One shaft swings both front flippers of a tracked robot through 270°. Positions in mm from the robot's middle, left positive:
- hull bearings, bore 20, width 12, from 28 to 40 on each side;
- track hub bearings, bore 20, from 62 to 74 and 158 to 170 on each side. They turn freely;
- a driving hub, bore 20, from 40 to 61.8 on the left only, giving up to 100 N m;
- a flipper hub, bore 20, from 170.2 to 214 at each end. Both flippers must point the same way, and a washer with an 8.4 mm hole keeps each one on;
- an angle ring, bore 20, from −4 to −22.

Everything slides on from the ends. Worst case: a landing puts 1,960 N on one side at 196. Two a year, for dry indoor use.

Every neighbour has a 20 mm bore and slides on from an end, so the shaft is one plain diameter, ground to 19.98 mm, 428 mm long. Shoulders would block assembly.

The landing bends it most at the driving hub's keyways: 1,960 N × (196 − 41) mm = 304 N m. Two opposite keyways leave a section modulus of about 540 mm³, so the stress is 565 MPa. C45 would bend; tempered 42CrMo4 yields at 750. It is sawn from bar, its keyways milled, its ends tapped M8, then ground.

Each flipper hub has one 6 × 40 mm keyway. The two lie in line, which sets both flippers at the same angle. The driving hub has room only for 20 mm keys, so it gets two, opposite each other: 10 kN / (2 × 14 × 3.5) = 102 MPa on the keyways' sides.

The part in FreeCAD (millimetres):

```python
"""Flipper shaft. Along x."""

import FreeCAD as App
import Part
from FreeCAD import Vector

PITCH = {3: 0.5, 4: 0.7, 5: 0.8, 6: 1, 8: 1.25, 12: 1.75, 35: 1}
KEY_W = 6
KEY_L = 20
END_KEY_L = 40
KEY_SUNK = 3.5
HUB_BEARING = (20, 42, 12)
SLIP = 0.02  # taken off a shaft that slides into a bearing or a reamed hole
FLIPPER_W = 56
FLIPPER_MID = 196
BLADE_T = 2
BLADE_Z = FLIPPER_MID + FLIPPER_W / 2 - BLADE_T
BEAM_T = 8
SHAFT_HALF = BLADE_Z - BEAM_T
SHAFT_LEAD = 0.4
END_KEY_Z = 192
SWING_KEY_Z = 51
END_THREAD = 17
X = Vector(1, 0, 0)


def slot(x, z, length, width):
    """Face of a round-ended slot along x, at a height z."""
    r = width / 2
    a = length / 2 - r
    return Part.Face(Part.Wire([
        Part.LineSegment(Vector(x - a, -r, z), Vector(x + a, -r, z)).toShape(),
        Part.Arc(Vector(x + a, -r, z), Vector(x + a + r, 0, z), Vector(x + a, r, z)).toShape(),
        Part.LineSegment(Vector(x + a, r, z), Vector(x - a, r, z)).toShape(),
        Part.Arc(Vector(x - a, r, z), Vector(x - a - r, 0, z), Vector(x - a, -r, z)).toShape(),
    ]))


def bore(shape, point, way, diameter, depth):
    """Flat-ended hole, from a point against the direction it faces."""
    return shape.cut(Part.makeCylinder(diameter / 2, depth, point, -way))


def tap_drill(thread, depth):
    """Diameter and depth of the drilled hole under a blind thread."""
    return round(thread - PITCH[thread], 1), depth + 3 * PITCH[thread]


def blind_hole(shape, point, way, diameter, depth):
    shape = bore(shape, point, way, diameter, depth)
    return shape.cut(Part.makeCone(diameter / 2, 0, 0.3 * diameter, point - way * depth, -way))


def blind_thread(shape, point, way, thread, depth):
    shape = bore(shape, point, way, thread, depth)
    return blind_hole(shape, point, way, *tap_drill(thread, depth))


SHAFT_KEYS = [(-END_KEY_Z, END_KEY_L, 1), (END_KEY_Z, END_KEY_L, 1), (SWING_KEY_Z, KEY_L, 1), (SWING_KEY_Z, KEY_L, -1)]  # place, length, up or down

shaft = Part.makeCylinder((HUB_BEARING[0] - SLIP) / 2, 2 * SHAFT_HALF, X * -SHAFT_HALF, X)
shaft = shaft.makeChamfer(SHAFT_LEAD, [e for e in shaft.Edges if isinstance(e.Curve, Part.Circle)])
for x, length, way in SHAFT_KEYS:
    key = slot(x, way * (HUB_BEARING[0] / 2 - KEY_SUNK), length, KEY_W)
    shaft = shaft.cut(key.extrude(Vector(0, 0, way * KEY_SUNK)))
for way in (X, -X):
    shaft = blind_thread(shaft, way * SHAFT_HALF, way, 8, END_THREAD)

result = shaft.removeSplitter()
Part.show(result)
```
